- One of two feet by which a stabilised camera head hangs under a rope trolley. It stands between the trolley's two side plates.
- Datum: middle of the block's underside; y runs from plate to plate, z up.
- Side plates: inner faces at y = ±30. M5 screws come in through each at x = ±8.3, z = 20.
- Below, a flat plate and the head's hanging bolts need M4 threads at x = ±9, y = ±24.
- An accessory tube crosses 30.5 mm above the underside.
- Load: half of a 7 kg head, plus its tipping when the trolley brakes; about 160 N downward in all.
- The trolley's weight is limited.
- Outdoors; 40 a year.

The block has to join two screw directions: M5 from the sides and M4 from below. I mill it from 6061, 32 x 60 x 26 mm. The 60 mm length fills the gap, so the block also spaces the plates, and 26 mm of height stays under the accessory tube.

160 N is little for such a lump, so its middle goes. An upright window of 24 x 36 mm leaves 12 mm walls at the ends, where all the threads are, and 4 mm walls between them. With the holes, that brings about 135 g down to 72 g. The window's 5.5 mm corners suit an ordinary end mill.

The M5 holes run right through the end walls into the window, so they can be tapped through. The M4 threads are 12 mm deep; their drill stops 14.1 mm up, 3.4 mm short of the M5 holes that cross above. Anodised black.

The model, in OpenSCAD:

```openscad
// Mount block.

$fn = 96;

eps = 0.01;

PITCH = 0.7;
GAP = 60;
MOUNT_Z = -146;
MOUNT_BOLT_X = 8.3;
BLOCK = [32, GAP, 26];
BLOCK_WINDOW = [24, 36];
BLOCK_BOTTOM = -166;
BLOCK_SCREW_Y = 24;
BLOCK_SCREW_X = 9;
BLOCK_THREAD = 12;
BLOCK_BOLT_D = 5;
BLOCK_SCREW_D = 4;
WINDOW_R = 5.5;

module rectangle_rounded(size, r) {
    offset(r = r)
        square([size[0] - 2 * r, size[1] - 2 * r], center = true);
}

module blind_thread(d, depth) {
    translate([0, 0, -eps]) {
        cylinder(d = d, h = depth + eps);
        cylinder(d = d - PITCH, h = depth + 3 * PITCH + eps);
    }
}

difference() {
    linear_extrude(BLOCK[2])
        difference() {
            square([BLOCK[0], BLOCK[1]], center = true);
            rectangle_rounded(BLOCK_WINDOW, WINDOW_R);
        }

    for (side = [-1, 1])
        translate([side * MOUNT_BOLT_X, 0, MOUNT_Z - BLOCK_BOTTOM])
            rotate([90, 0, 0])
                cylinder(d = BLOCK_BOLT_D, h = GAP + 2 * eps, center = true);

    for (i = [-1, 1], k = [-1, 1])
        translate([i * BLOCK_SCREW_X, k * BLOCK_SCREW_Y, 0])
            blind_thread(BLOCK_SCREW_D, BLOCK_THREAD);
}
```
